This part separates an incubator's 65 °C chamber from the 90 mm wide air duct beside it, carries fans, lamp and 500 W heater, and keeps the terminals above dry. Take x from its chamber face into the duct, y from mid-depth, z from the duct floor: the end walls, 502 mm apart at the rim (z 498), close in by 1° each downward to a 5 mm floor fillet; a rim recess, x 4 to 111, y ±264.8, 1.21 deep, must end level under the lid's seal; M4 threads lie at x -12 (floor) and 101 (rim), y ±180. Three 80 mm fans (holes 71.5 square) centre on y 0 and ±130, z 110, an M12 lamp on y -133, z 380; through the top pass M14 glands (47, -78) and (47, 172), an M4 stud (47, 47), an M8 probe (55, -188) and cables (63, -133). It is wiped with ethanol; 600 yearly.

One sheet can do all of this if it is bent to a Z: a 20 mm foot on the duct floor, an upright wall and a flange over the duct. The heater hangs from the flange, with its terminals above, outside the chamber's air.

I choose 304 stainless, laser-cut and bent twice. It takes heat and ethanol without a coating. At 1.21 mm the flange fills its recess, so the lid's seal crosses it without a step.

Each fan sits behind nine slots, 5 mm wide with 3 mm bars, which keep fingers out and save a separate guard. The air returns through 35 slots of 70 × 5 mm near the top. They open 35 × 345 = 12 100 mm², against about 8300 mm² in the three guards, so the outlet doesn't throttle the fans.

The side edges follow the walls' 1° with 1.5 mm of room. The lowest 15 mm is narrowed to 440 mm, to clear the fillet at the floor.

The model, in CadQuery:

```python
"""Air cover. The brief's zero lies at x 195, y 273, z 240 here; the axes point the same ways."""

import math
import cadquery as cq

WIDTH = 800
HEIGHT = 805
SIDE = WIDTH / 2
RIM_Z = 738
DRAFT = 1
SLOPE = math.tan(math.radians(DRAFT))
AXIS_Y = 273
CHAMBER_Y = (22, 524)
SHELF_Z = 240  # the air duct's floor, above the door's sill and out of the reach of spills
SHEET = 1.21
CLEAR = {3: 3.4, 4: 4.5, 5: 5.5, 6: 6.6, 8: 9}
SEAL_Y = (CHAMBER_Y[0] - 13, CHAMBER_Y[1] + 13)
AIR_X, AIR_FOOT, AIR_FLANGE, AIR_R = 195, 20, (200, 305), 1.6
AIR_FOOT_W, AIR_NOTCH, FLANGE_R = 440, 15, 4
AIR_FOOT_SCREWS = [(AIR_X - 12, AXIS_Y + y) for y in (-180, 180)]
AIR_TOP_SCREWS = [(AIR_FLANGE[1] - 9, AXIS_Y + y) for y in (-180, 180)]
FAN_HOLES = 71.5
FAN_BORE = 76
FAN_Z = 350
FAN_YS = [AXIS_Y + 130 * k for k in (-1, 0, 1)]
SLOT_W, OUTLET_Z, OUTLET_L, OUTLET_PITCH, OUTLETS = 5, 685, 70, 12, 35
HEATER = (242, 320)
SENSOR = (250, 85)
AIR_GROMMET = (258, 140)
HEATER_SPAN = 250
LAMP = (140, 620)
FLANGE_Z = RIM_Z - SHEET


def mid(span):
    return sum(span) / 2


def size(span):
    return span[1] - span[0]


def about(middle, length):
    return middle - length / 2, middle + length / 2


AIR_PROFILE = [
    (AIR_X - AIR_FOOT, SHELF_Z),
    (AIR_X + SHEET, SHELF_Z),
    (AIR_X + SHEET, FLANGE_Z),
    (AIR_FLANGE[1], FLANGE_Z),
    (AIR_FLANGE[1], RIM_Z),
    (AIR_X, RIM_Z),
    (AIR_X, SHELF_Z + SHEET),
    (AIR_X - AIR_FOOT, SHELF_Z + SHEET),
]
AIR_TOP_W = size(CHAMBER_Y) - 3
AIR_LOW_W = AIR_TOP_W - 2 * SLOPE * (RIM_Z - SHELF_Z - AIR_NOTCH)
FAN_SCREWS = [(y + s * FAN_HOLES / 2, FAN_Z + t * FAN_HOLES / 2) for y in FAN_YS for s in (-1, 1) for t in (-1, 1)]
SHIELD_HOLES = [*[((HEATER[0], y), 14.5) for y in about(HEATER[1], HEATER_SPAN)], (HEATER, CLEAR[4])]
FLANGE_HOLES = [*SHIELD_HOLES, (SENSOR, 8.4), (AIR_GROMMET, 16), *[(place, CLEAR[4]) for place in AIR_TOP_SCREWS]]


def web_openings():
    """Fan guards, outlets and holes, by y and z."""
    openings = cq.Workplane("YZ", origin=(AIR_X, 0, 0))
    for k in range(-4, 5):
        across = k * (SLOT_W + 3)
        length = round(math.sqrt(FAN_BORE**2 - 4 * across**2))
        openings = openings.pushPoints([(y + across, FAN_Z) for y in FAN_YS]).slot2D(length, SLOT_W, 90).extrude(SHEET)
    outlets = [(AXIS_Y + OUTLET_PITCH * (k - (OUTLETS - 1) / 2), OUTLET_Z) for k in range(OUTLETS)]
    openings = openings.pushPoints(outlets).slot2D(OUTLET_L, SLOT_W, 90).extrude(SHEET)
    for places, d in ((FAN_SCREWS, CLEAR[4]), ([LAMP], 12.4)):
        openings = openings.pushPoints(places).circle(d / 2).extrude(SHEET)
    return openings


# its flange is bedded in silicone, which also fills the gap round it, the grommet and the M4 stud's hole; the sealant isn't drawn
half = [(AIR_FOOT_W / 2, SHELF_Z), (AIR_FOOT_W / 2, SHELF_Z + AIR_NOTCH), (AIR_LOW_W / 2, SHELF_Z + AIR_NOTCH), (AIR_TOP_W / 2, RIM_Z)]

# the sheet, with its bends rounded inside and outside
cover = (
    cq.Workplane("XZ", origin=(0, AXIS_Y, 0))
    .polyline(AIR_PROFILE)
    .close()
    .extrude(AIR_TOP_W / 2, both=True)
    .edges("|Y")
    .edges(cq.selectors.BoxSelector((AIR_X - 1, 0, SHELF_Z + SHEET / 2), (AIR_X + SHEET + 1, HEIGHT, RIM_Z - SHEET / 2)))
    .fillet(AIR_R)
    .edges("<Z or >Z")
    .edges(cq.selectors.BoxSelector((AIR_X - 1, 0, 0), (AIR_X + SHEET + 1, HEIGHT, HEIGHT)))
    .fillet(AIR_R + SHEET)
)

# the edges follow the chamber's walls
outline = (
    cq.Workplane("YZ")
    .polyline([(AXIS_Y + y, z) for y, z in half] + [(AXIS_Y - y, z) for y, z in half[::-1]])
    .close()
    .extrude(SIDE)
)
flange = (
    cq.Workplane("XY", origin=(mid(AIR_FLANGE), AXIS_Y, FLANGE_Z))
    .rect(size(AIR_FLANGE), size(SEAL_Y))
    .extrude(SHEET)
    .edges("|Z")
    .fillet(FLANGE_R)
)
cover = cover.intersect(outline).union(flange).cut(web_openings())

for place, d in FLANGE_HOLES + [(place, CLEAR[4]) for place in AIR_FOOT_SCREWS]:
    cover = cover.cut(cq.Workplane("XY").moveTo(*place).circle(d / 2).extrude(HEIGHT))

result = cover
```
